- Joins a vacuum gauge to the rear wall of a coater's chamber, and must hold high vacuum, 2 × 10⁻⁶ mbar or better.
- Datum: the wall's outer face and the port's axis.
- Port: 24 mm bore in a flat, machined aluminium face, with four M4 threads on a 50 mm circle, at 45° to the upright.
- Gauge: ISO 2861 KF25 flange, bore 24, axis in line with the port. Its centring ring is 3.9 thick between the faces.
- The hinged clamp on this joint is 55 across and 16 wide. It must close without touching whatever holds the stub to the wall.
- Load: the gauge weighs 0.6 kg, with its middle about 65 mm beyond its own flange, and hangs out level. Air pressure pushes it toward the chamber.
- Room air outside, argon and traces of coating inside.
- Yearly need: 300.

The stub adapts a bolted port to a KF25 clamp joint. All its main faces are round, so I turn it from aluminium 6061-T6, in one piece without a weld that could leak.

The bore is 24 mm right through, so it doesn't narrow the way to the gauge. The KF25 end has a 40 mm rim with a 15° back and a 26.2 mm recess for the centring ring.

The foot is 60 mm across and 6 thick. Its screws stand on a 50 mm circle, so their 7 mm heads lie 1.5 mm outside the KF rim and a key reaches them straight. With 32 mm of length, 16 mm stay free between heads and clamp.

A 28 × 2.5 O-ring lies in a groove 1.9 mm deep, which squeezes it by a quarter. The groove's inner wall supports the ring, because the air pushes it inward.

The neck's wall is 2 mm. The gauge bends it with 5.9 N × 95 mm / 992 mm³ = 0.6 MPa.

The part in CadQuery (millimetres):

```python
"""Gauge stub."""

from math import radians, tan
import cadquery as cq

CLEAR = {2: 2.4, 3: 3.4, 4: 4.5, 5: 5.5, 6: 6.6, 8: 9}  # clearance holes

GAUGE_BORE = 24
KF25 = (40, 26.2)
STUB_L = 32
STUB_T = 6
STUB_HOLES = (25, 45, 360, 4)  # radius, start angle, span, count
STUB_SEAL = (28, 2.5)
STUB_FLANGE, STUB_NECK = 60, 28


def turn(profile):
    """Revolves a closed profile of (radius, z) about z."""
    return cq.Workplane("XZ").polyline(profile).close().revolve(360, (0, 0, 0), (0, 1, 0))


def tube(outer, inner, z0, z1):
    return turn([(inner / 2, z0), (outer / 2, z0), (outer / 2, z1), (inner / 2, z1)])


def gland(d, cord):
    """A face groove for an O-ring of bore d, squeezed by a quarter."""
    return tube(d + 2.7 * cord, d, 0, 0.75 * cord)


def kf_flange(d, recess, neck, clear, z, way):
    """An ISO 2861 flange with its face at z and 8 of its tube along way."""
    profile = [
        (clear / 2, 2.5),
        (recess / 2, 2.5),
        (recess / 2, 0),
        (d / 2, 0),
        (d / 2, 3),
        (neck / 2, 3 + tan(radians(15)) * (d - neck) / 2),
        (neck / 2, 8),
        (clear / 2, 8),
    ]
    return turn([(r, z + way * h) for r, h in profile])


holes = cq.Workplane("XY").polarArray(*STUB_HOLES).circle(CLEAR[4] / 2).extrude(STUB_T)

result = (
    tube(STUB_FLANGE, GAUGE_BORE, 0, STUB_T)
    .faces("<Z")
    .edges()
    .chamfer(0.5)
    .union(tube(STUB_NECK, GAUGE_BORE, STUB_T, STUB_L - 8))
    .union(kf_flange(*KF25, STUB_NECK, GAUGE_BORE, STUB_L, -1))  # ISO 2861 KF25
    .cut(gland(*STUB_SEAL))
    .cut(holes)
)
```
